Two of these struts, side by side, form the front half of the toggle that holds a circuit breaker closed, and they push against its latch. Each joins the knee pin, whose end is 10.03 in diameter, to the latch pin, which is 15.95 and turns in it, with 36 between the axes. Measured from the mechanism's midplane, the neighbouring link ends at 15.45 and a holding pawl begins at 21.5; after a trip, a plate on the closing lever comes within 14.5 of the latch pin's axis. A 100 kA fault puts an estimated 917 N m on the latch, whose pivot lies 31 from the struts' line, so each strut takes 917 / 0.031 / 2 = 14.8 kN in compression; 600 are made a year.

Only 6 mm of width is free for a strut that carries 14.8 kN, so bearing pressure in the smaller eye decides the steel. At 5 mm thick it is 14,800 / (10 x 5) = 296 MPa, which would crush S235. I use 42CrMo4, laser-cut and zinc plated.

Both eyes are drilled and reamed in one jig, which holds the 36 between them. The knee's eye is reamed to 10, so the pin's 10.03 end is a press fit and needs no clip in the narrow gap beside the pawl. The other is reamed to 16 and runs on the latch pin.

The outline is a plain slot shape, 24 wide. That leaves 4 mm of steel round the larger eye, and its rounded end still clears the closing lever's plate by 2.5.

The part in FreeCAD (millimetres):

```python
"""Outer link, from the middle of the knee pin's eye; the latch pin's eye lies along +y.

x = 0 is the middle of the strut's thickness, which stands 18.25 to either side of the mechanism's midplane.
"""

import FreeCAD as App
import Part
from FreeCAD import Vector

PIN_D = 10
TOGGLE_L = 36
TOGGLE_T = 5
LATCH_PIN_D = 16
OUTER_LINK_W = 24
length = TOGGLE_L
width = OUTER_LINK_W
thickness = TOGGLE_T
eye = PIN_D
far_eye = LATCH_PIN_D

r = width / 2
x0 = -thickness / 2
axis = Vector(1, 0, 0)

outline = Part.Wire([
    Part.LineSegment(Vector(x0, 0, -r), Vector(x0, length, -r)).toShape(),
    Part.Arc(Vector(x0, length, -r), Vector(x0, length + r, 0), Vector(x0, length, r)).toShape(),
    Part.LineSegment(Vector(x0, length, r), Vector(x0, 0, r)).toShape(),
    Part.Arc(Vector(x0, 0, r), Vector(x0, -r, 0), Vector(x0, 0, -r)).toShape(),
])
piece = Part.Face(outline).extrude(axis * thickness)

piece = piece.cut(Part.makeCylinder(eye / 2, thickness, Vector(x0, 0, 0), axis))
piece = piece.cut(Part.makeCylinder(far_eye / 2, thickness, Vector(x0, length, 0), axis))

result = piece
Part.show(result)
```
